In a planetary gear stage, three pins stand up from a carrier and hold the planets. This part closes the stage from above and ties the pins together. Datum: the pins' upper ends and the main axis.

- Pins: three, tapped M5, at 36 mm radius and 120 degrees apart. M5 countersunk screws with 11.2 mm heads must end flush.
- Sun gear: 40 mm over its teeth, put in from above after this part is fitted.
- Ring gear: its upper face lies 0.3 mm below the datum. Its inner teeth run from 52.4 mm radius out to 56.5. The part must keep it from lifting.
- Planets: 40 mm across, centred on the pins; they must stay in place along the axis.
- A fixed deck lies 9.7 mm above the datum.
- Slow turning, 8 rpm, in grease. 1,500 a year.

A flat disc does all of this, so it is laser cut from 4 mm mild steel, countersunk and tumbled. At 8 rpm in grease it needs neither hardening nor plating.

The diameter is 114 mm. At 57 mm radius it reaches just past the roots of the ring gear's teeth and overlaps their full height, so the ring can rise no more than 0.3 mm. It also covers the planets, which reach out to 56 mm.

The middle bore is 44 mm, which lets the 40 mm sun gear pass with 2 mm all round.

With 4 mm of thickness, the countersinks take the M5 heads flush and still leave a straight edge below. The cones also centre the plate on the three pins. Its upper face stays 5.7 mm under the deck.

Three 24 mm holes between the screws take out about 43 g. They leave at least 5 mm of metal toward the bore and 6 mm toward the rim.

The part in CadQuery (millimetres):

```python
"""Top plate."""

import cadquery as cq

CLEAR = {2: 2.4, 3: 3.4, 4: 4.5, 5: 5.5, 6: 6.6, 8: 9, 10: 11, 12: 13.5}  # ISO 273
THIRDS = (0, 120, 240)
PLANET_M = 2
SUN_TEETH = 18
RING_TEETH = 54
PLANET_TEETH = (RING_TEETH - SUN_TEETH) // 2
ORBIT = PLANET_M * (SUN_TEETH + PLANET_TEETH) / 2
CARRIER_D = 114
CARRIER_HOLE = 24
TOP_PLATE_T = 4
TOP_PLATE_BORE = 44

plate = (
    cq.Workplane("XY")
    .circle(CARRIER_D / 2)
    .circle(TOP_PLATE_BORE / 2)
    .extrude(TOP_PLATE_T)
    .faces(">Z")
    .workplane(origin=(0, 0, TOP_PLATE_T))
    .polarArray(ORBIT + 3, 60, 360, len(THIRDS))
    .hole(CARRIER_HOLE)
    .faces(">Z")
    .workplane(origin=(0, 0, TOP_PLATE_T))
    .polarArray(ORBIT, THIRDS[0], 360, len(THIRDS))
    .cskHole(CLEAR[5], 11.2, 90)
)

result = plate
```
